On each side of a racing quadcopter, the front and rear motors sit at the ends of separate arms. A tie between them should share a knock on one motor with the other arm. It lies flat under the two arm ends.

Put the datum midway between the motor axes, x along the line joining them, y away from the craft's body. The axes are at x = ±67.2. At each end use two of the motor's M3 screws, at (±59.2, 0) and (±67.2, -8). Their heads, 1.65 mm high, sit under your part, and the ground is 5 mm below the arms.

When one motor pulls fully and the other idles, their heights differ by up to 0.5 mm, and the tie must follow that for its whole life. Mass out here slows the craft's response. Quantity: 1,000 a year.

Height comes first: 5 mm to the ground less a 1.65 mm head leaves 3.35 mm, so I use 3 mm sheet. The tie works mostly in tension and compression, and a bar 4.3 mm wide keeps it light.

It must also bend. With both ends held level, a 0.5 mm step over 118 mm gives 6 × 71,700 × 9.7 × 0.5 / 118² = 150 N mm. Across the net 2.4 mm of an eye that is 150 / (2.4 × 9 / 6) = 42 MPa, low for 7075-T6 even after many cycles.

Each end turns 45 degrees to take in both screws, with eyes of 2.8 mm radius round 3.2 mm holes. Two screws an end stop it from swivelling. The bends are blended with 18 mm and 9 mm radii to avoid sharp notches. The outline is flat, so it is routed from sheet, then tumbled and anodised.

The part in CadQuery (millimetres):

```python
"""Brace. Lies along x through two motor axes; each end takes the two inner screws of a motor."""

import math
import cadquery as cq

DIAGONAL = 190  # motor to motor
REACH = DIAGONAL / 2
BRACE_T = 3
M3_HOLE = 3.2
MOTOR_PCD = 16  # M3 on a 16 mm circle, the motor standard of the 22 mm class
BRACE_W, BRACE_EYE_R, BRACE_BLEND, BRACE_KNEE = 4.3, 2.8, 18, 9
MOTOR_XY = REACH * math.cos(math.radians(45))


def near(body, *points):
    """The upright edges of a body that lie nearest to the points."""
    upright = body.edges("|Z")
    return body.newObject(
        [upright.edges(cq.selectors.NearestToPointSelector((*p, BRACE_T / 2))).val() for p in points]
    )


BRACE_HOLES = [(i * x, y) for i in (-1, 1) for x, y in ((MOTOR_XY - MOTOR_PCD / 2, 0), (MOTOR_XY, -MOTOR_PCD / 2))]

eye, slant = BRACE_HOLES[2][0], MOTOR_PCD / math.sqrt(2)
brace = cq.Workplane("XY").rect(2 * eye, BRACE_W).extrude(BRACE_T)
for i in (-1, 1):
    brace = brace.union(
        cq.Workplane("XY")
        .center(i * (eye + MOTOR_PCD / 4), -MOTOR_PCD / 4)
        .slot2D(slant + 2 * BRACE_EYE_R, 2 * BRACE_EYE_R, -45 * i)
        .extrude(BRACE_T)
    )
brace = near(brace, *[(i * (eye - BRACE_EYE_R / 2), -BRACE_W / 2) for i in (-1, 1)]).fillet(BRACE_BLEND)
brace = near(brace, *[(i * (eye - BRACE_EYE_R), BRACE_W / 2) for i in (-1, 1)]).fillet(BRACE_KNEE)
brace = brace.cut(cq.Workplane("XY").pushPoints(BRACE_HOLES).circle(M3_HOLE / 2).extrude(BRACE_T))

result = brace
```
